This pivot holds one jack arm in its bracket, in a flood barrier that is wound open and shut for years. Measured from the outer face of the bracket's first cheek, that cheek is 2.66 mm thick with a 10 mm hole. The second begins at 35.5 mm, is also 2.66 mm thick and has an 8.5 mm hole. The arm between them has two 2.66 mm sides with 10 mm holes, each 0.3 mm from a cheek, and must stay free to turn. Beyond the second cheek there are 2.6 mm of room. The arm's push reaches 10 kN, shared by its two sides. The joint is never taken apart. At two in each barrier, 4,000 are needed a year.

A permanent joint that must not clamp the arm asks for a shouldered rivet. The 9.85 mm shank is 35.5 mm long, so its shoulder meets the second cheek and the cheeks cannot be drawn together when the end is set. An 8.35 mm tail passes through that cheek and is spun to a head 12 mm across and 1.8 mm high, within the 2.6 mm of room. The first head is 12.7 mm across and 2.5 mm high, with a 0.5 mm chamfer.

Each arm side sits close to its cheek, so bending stays small: 5,000 N × 2.96 mm on the shank gives 158 MPa. Shear in the tail is 5,000 / 54.8 = 91 MPa.

It is turned from cold-heading steel C10C, soft enough to be spun without cracking, and zinc plated before setting.

The model, in OpenSCAD:

```openscad
// Long rivet.

$fn = 96;

ARM_T = 2.66;
NARROW = 21;
PLAY = 0.3;
WIDE = NARROW + 2 * (ARM_T + PLAY);
BRACKET_T = 2.66;
RIVET_HEAD_D = 12.7;
RIVET_HEAD_H = 2.5;
HEAD_CHAMFER = 0.5;
RIVET_HOLE = 10;
TAIL_HOLE = 8.5;
SET_D = 12;
SET_H = 1.8;
FIT = 0.15;

function bracket_inside(arm_inside) = arm_inside + 2 * (ARM_T + PLAY);

arm_inside = WIDE;
as_set = true;

module pin() {
    shank = bracket_inside(arm_inside) + BRACKET_T;
    tail_d = TAIL_HOLE - FIT;
    d = as_set ? SET_D : tail_d;

    head_r = RIVET_HEAD_D / 2;
    body_r = (RIVET_HOLE - FIT) / 2;
    tail_end = -shank - BRACKET_T;
    set_end = tail_end - SET_H * pow(SET_D / d, 2);

    rotate_extrude()
        polygon([
            [0, set_end],
            [d / 2, set_end],
            [d / 2, tail_end],
            [tail_d / 2, tail_end],
            [tail_d / 2, -shank],
            [body_r, -shank],
            [body_r, 0],
            [head_r, 0],
            [head_r, RIVET_HEAD_H - HEAD_CHAMFER],
            [head_r - HEAD_CHAMFER, RIVET_HEAD_H],
            [0, RIVET_HEAD_H]
        ]);
}

pin();
```
